The last gear of a robot vacuum cleaner's wheel drive also carries the wheel, with up to 0.26 N m at a stall, 77 rpm when it runs, and 100 N at the tyre when someone rests a foot on the machine. Along its axis, from the motor's mounting face, it finds a plain bore of about 6.2 mm that ends at 10.5 mm, the 12-tooth driving pinion (module 0.6, 20°, +0.35 shift, 15 mm away) from 14 to 18 mm, the 34-tooth wheel in one piece with that pinion, 21.1 mm across its tips, from 11 to 14 mm, a bronze bush of 8 mm bore from 20.2 to 24.2 mm, and a wheel hub with a hexagonal socket, 6.55 mm across flats at its mouth, from 26.6 to 35.5 mm, held on by a central 2.6 mm screw. The tyre's middle is at 32.5 mm. Greased inside, dusty outside; 100,000 a year.

Gear and shaft are one acetal moulding, because a separate shaft would need its own joint for the torque. The axis distance gives 2 × 15 / 0.6 - 12 = 38 teeth.

The foot decides the shaft. The tyre's middle lies 10.3 mm beyond the bush's middle, so 100 N gives 1,030 N mm. On the 8 mm journal, with its 2.9 mm core hole, that is about 22 MPa, which acetal bears.

- **Bearings:** a 6 mm spigot runs in the motor-side bore and the journal in the bush. A shoulder at each leaves 0.15 mm of play.
- **Hexagon:** it takes the torque, so the screw only holds the wheel on.
- **Even walls:** the shaft is cored from the spigot's end, and the gear's disc is hollowed to a 2.2 mm web, to limit sinking that would spoil the teeth.

CAD program (FreeCAD, mm):

```python
"""Wheel gear."""

import math
import FreeCAD as App
import Part
from FreeCAD import Vector

THIN = 2  # housings and covers
DRAFT = 1
RIB_DRAFT = 0.6
PILOT_D = 2
PILOT_DEPTH = 8
CORING_D = 2.8
MODULE, SHIFT, BACKLASH = 0.6, 0.35, 0.12
PINION_TEETH = 12
WHEEL_GEAR_TEETH = 38
GEAR_Z = 4
GEAR_STEP = 3.5
END_PLAY = 0.15
WHEEL_GEAR_W = 4
JOURNAL_D, SPIGOT_D, SPIGOT_Z, HEX_AF = 8, 6, 5, 6.4
ARM_W = 22.2
BUSH_Z = ARM_W - THIN
HEX_Z = 26.6
WEB_Z = 35.5


def tan(degrees):
    return math.tan(math.radians(degrees))


def polar(r, degrees, z=0):
    return Vector(r * math.cos(math.radians(degrees)), r * math.sin(math.radians(degrees)), z)


def peg(d, z0, z1, draft=DRAFT):
    """A round boss or cored hole, d across at its tip z1, which grows toward its root z0."""
    h = abs(z1 - z0)
    return Part.makeCone(d / 2 + h * tan(draft), d / 2, h, Vector(0, 0, z0), Vector(0, 0, 1 if z1 > z0 else -1))


def pilot(z0, z1):
    """A cored hole for a thread-forming screw, from its mouth at z0."""
    return peg(PILOT_D + 0.06 - 2 * abs(z1 - z0) * tan(RIB_DRAFT), z0, z1, RIB_DRAFT)


def hexagon(af, z):
    corners = [polar(af / math.sqrt(3), 60 * k, z) for k in range(6)]
    return Part.makePolygon(corners + corners[:1])


def teeth(count):
    """An involute spur gear. A pinion has a tooth toward +x, and a wheel a gap toward -x."""
    shift, pressure = SHIFT if count == PINION_TEETH else -SHIFT, math.radians(20)
    pitch_r = MODULE * count / 2
    base_r, tip_r, root_r = pitch_r * math.cos(pressure), pitch_r + MODULE * (1 + shift) - 0.03, pitch_r - MODULE * (1.25 - shift)
    involute = lambda r: math.tan(math.acos(base_r / r)) - math.acos(base_r / r)
    thick = MODULE * (math.pi / 2 + 2 * shift * math.tan(pressure)) - BACKLASH / 2
    half = lambda r: math.degrees(thick / (2 * pitch_r) + involute(pitch_r) - involute(max(r, base_r)))
    start = max(base_r, root_r)
    flank, edges = (start, (start + tip_r) / 2, tip_r), []
    for k in range(count):
        mid = 360 / count * k + (0 if count == PINION_TEETH else 180 + 180 / count)
        up, down = [polar(r, mid - half(r)) for r in flank], [polar(r, mid + half(r)) for r in reversed(flank)]
        feet = polar(root_r, mid - half(start)), polar(root_r, mid + half(start))
        if start > root_r:
            edges.append(Part.makeLine(feet[0], up[0]))
        edges += [Part.Arc(*up).toShape(), Part.makeLine(up[-1], down[0]), Part.Arc(*down).toShape()]
        if start > root_r:
            edges.append(Part.makeLine(down[-1], feet[1]))
        edges.append(Part.makeLine(feet[1], polar(root_r, mid + 360 / count - half(start))))
    return Part.Face(Part.Wire(edges))


count = WHEEL_GEAR_TEETH
teeth_z = GEAR_Z + 3 * GEAR_STEP
width = WHEEL_GEAR_W
shoulder_z = BUSH_Z - END_PLAY
hex_z = HEX_Z
end_z = WEB_Z

thrust_z = teeth_z - GEAR_STEP - 0.5 + END_PLAY
gear = teeth(count).translated(Vector(0, 0, teeth_z)).extrude(Vector(0, 0, width))
hex_end = hexagon(HEX_AF - 2 * (end_z - hex_z) * tan(RIB_DRAFT), end_z)
gear = gear.multiFuse([
    peg(SPIGOT_D - 0.1, thrust_z, SPIGOT_Z, RIB_DRAFT),
    peg(SPIGOT_D + 1.9, teeth_z, thrust_z),
    peg(JOURNAL_D + 2.5, teeth_z + width, shoulder_z),
    peg(JOURNAL_D - 0.06 - 2 * (hex_z - shoulder_z) * tan(RIB_DRAFT), shoulder_z, hex_z, RIB_DRAFT),
    Part.makeLoft([hexagon(HEX_AF, hex_z), hex_end], True, True),
]).removeSplitter()
gear = gear.cut(peg(CORING_D, SPIGOT_Z, end_z - PILOT_DEPTH - 1, RIB_DRAFT))
gear = gear.cut(pilot(end_z, end_z - PILOT_DEPTH))
gear = gear.cut(peg(MODULE * count - 7, teeth_z, teeth_z + width - 2.2).cut(peg(SPIGOT_D + 2.2, teeth_z + width, teeth_z)))  # cores the web

result = gear.removeSplitter()
Part.show(result)
```
